Gloved fingers must be able to pull a thin gas needle up and push it down, against 2 to 10 N of seal friction. We need the grip for its upper end, which also plugs it.

The needle is a stainless tube, 2.1 mm outside and 1.3 mm inside, open at the top, with nitrogen at 0.8 bar in it. Its top end must stand 8 mm above the plastic gland it slides through. The grip's underside rests on that gland when the needle is home, and this stop sets the needle's height. The gland's top is flat, 8.6 mm across, with a 2.5 mm hole.

Needles stand 26.5 mm apart, and fingers must fit between the grips. Needle and grip go through solvent rinses and the autoclave together. Quantity: 12,000 a year.

A turned stainless cap bears solvents and the autoclave. 303 cuts freely, so drilling, grooving, knurling and parting all happen in one chucking.

The needle is soldered into a blind hole, 2.15 mm across and 8 mm deep, which sets its height and leaves room for solder. The closed end and the solder plug the tube. The joint has π × 2.1 × 8 = 53 mm² of area, so a 10 N pull is only 0.2 MPa.

The lower 5.5 mm is a neck, 4.6 mm across. It covers the gland's 2.5 mm hole and makes the stop. Above it the head is 8 mm across, so fingertips catch under a lip 1.7 mm wide. The knurled head has a groove 1.3 mm wide for more grip. At 26.5 mm pitch, 18.5 mm stays free between heads. The cap is 15 mm high.

The part in CadQuery (millimetres):

```python
"""Needle cap. The head is to be knurled; the knurl is not drawn."""

import math
import cadquery as cq

NEEDLE_D = 2.1
CAP_D, CAP_H, NECK_D, NECK_L, CAP_GRIP = 8, 15, 4.6, 5.5, 8


def tan(degrees):
    return math.tan(math.radians(degrees))


def turned(profile):
    return cq.Workplane("XZ").polyline(profile).close().revolve(360, (0, 0, 0), (0, 1, 0))


def drilled(d, depth):
    """A hole down from the origin, ending in a 140 degree point."""
    return turned([(0, 0), (d / 2, 0), (d / 2, -depth), (0, -depth - d / 2 * tan(20))])


CAP_WAIST = (NECK_L + CAP_H) / 2 - 0.5
CAP = [(NECK_D / 2 - 0.2, 0), (NECK_D / 2, 0.2), (NECK_D / 2, NECK_L), (CAP_D / 2 - 0.5, NECK_L), (CAP_D / 2, NECK_L + 0.5),
       (CAP_D / 2, CAP_WAIST - 0.65), (CAP_D / 2 - 0.7, CAP_WAIST - 0.65), (CAP_D / 2 - 0.7, CAP_WAIST + 0.65),
       (CAP_D / 2, CAP_WAIST + 0.65), (CAP_D / 2, CAP_H - 0.5), (CAP_D / 2 - 0.5, CAP_H)]
CAP_BORE = NEEDLE_D + 0.05  # room for the solder

cap = turned([(0, 0), *CAP, (0, CAP_H)])
cap = cap.cut(drilled(CAP_BORE, CAP_GRIP).rotate((0, 0, 0), (1, 0, 0), 180))

result = cap
```
